A belt drives the crank of a laboratory shaker from below; this is the pulley on the crank.
- Datum: underside of the crank's lower bearing, z = 0, on the crank axis.
- The crank's stub is 11.99 mm across and ends at z = −13. Its 4 × 4 × 10 key stands 1.5 mm proud, between z = −1.25 and −11.25.
- An M5 end screw with a 15 mm washer must clamp the pulley and, through it, the bearing's inner ring, which is 15 mm inside and 20.4 mm outside.
- The bearing sits behind a fixed 28 mm hole in a plate whose underside is at z = −2.
- Belt: section Y, centred at z = −8.5. The motor pulley has a 28 mm datum diameter and turns at 1,400 rpm with 130 N mm.
- The crank needs at least 300 rpm and 400 N mm.
- It must come out through a hatch opening whose edge is 73 mm from the axis.
- Yearly need: 1,000.

Speed and torque fix the diameter. At 300 rpm the ratio may be 1,400 / 300 = 4.67 at most, so the datum diameter stays below 130.7 mm. With 128 mm the crank makes 306 rpm and gets 130 × 128 / 28 = 594 N mm before belt losses. The rim is 131.2 mm across and passes the hatch opening with 7 mm to spare.

It is turned from aluminium bar, and the keyway is broached. The key presses on the aluminium with 594 / 6.75 / (1.5 × 6) = 10 N/mm², so steel isn't needed.

The disc is 10 mm thick, which leaves lips of 1.8 mm beside the 36° groove. A hub 19 mm across and 3.5 mm high passes through the 28 mm hole and touches only the bearing's inner ring. It also keeps the disc 1.5 mm below the plate.

The whole pulley is 13.5 mm high, 0.5 mm more than the stub, so the end washer presses on the pulley and not on the crank.

The part in CadQuery (millimetres):

```python
"""Large pulley, hub up. Here z = 0 is the middle of the groove, which is z = -8.5 in the brief."""

import math

import cadquery as cq

REAMED = 0.02
PULLEY_W, PULLEY_HUB_D, PULLEY_HUB_H, STUB_D = 10, 19, 3.5, 12
KEYWAY_W = 4.05
KEYWAY_R = 7.8
BIG_D = 128
SMALL_D = 28
V_WIDTH, V_OVER, V_UNDER, V_ANGLE = 5.3, 1.6, 4.7, {BIG_D: 36, SMALL_D: 32}  # ISO 4183 groove Y, about its datum line


def vee(datum_d, over=V_OVER, under=V_UNDER):
    """The four corners of a V-groove about z = 0, from the lower lip to the upper."""
    slope, r = math.tan(math.radians(V_ANGLE[datum_d] / 2)), datum_d / 2
    lip, root = V_WIDTH / 2 + over * slope, V_WIDTH / 2 - under * slope
    return [(r + over, -lip), (r - under, -root), (r - under, root), (r + over, lip)]


r, h, hub = BIG_D / 2 + V_OVER, PULLEY_W / 2, PULLEY_HUB_D / 2
pulley = (
    cq.Workplane("XZ")
    .polyline([(0, -h), (r, -h), *vee(BIG_D), (r, h), (hub, h), (hub, h + PULLEY_HUB_H), (0, h + PULLEY_HUB_H)])
    .close()
    .revolve(360, (0, 0), (0, 1))
    .faces(">Z")
    .workplane(origin=(0, 0, 0))
    .hole(STUB_D + REAMED)
    .cut(cq.Workplane("XY").box(KEYWAY_R, KEYWAY_W, 2 * PULLEY_W, centered=(False, True, True)))
)

result = pulley
```
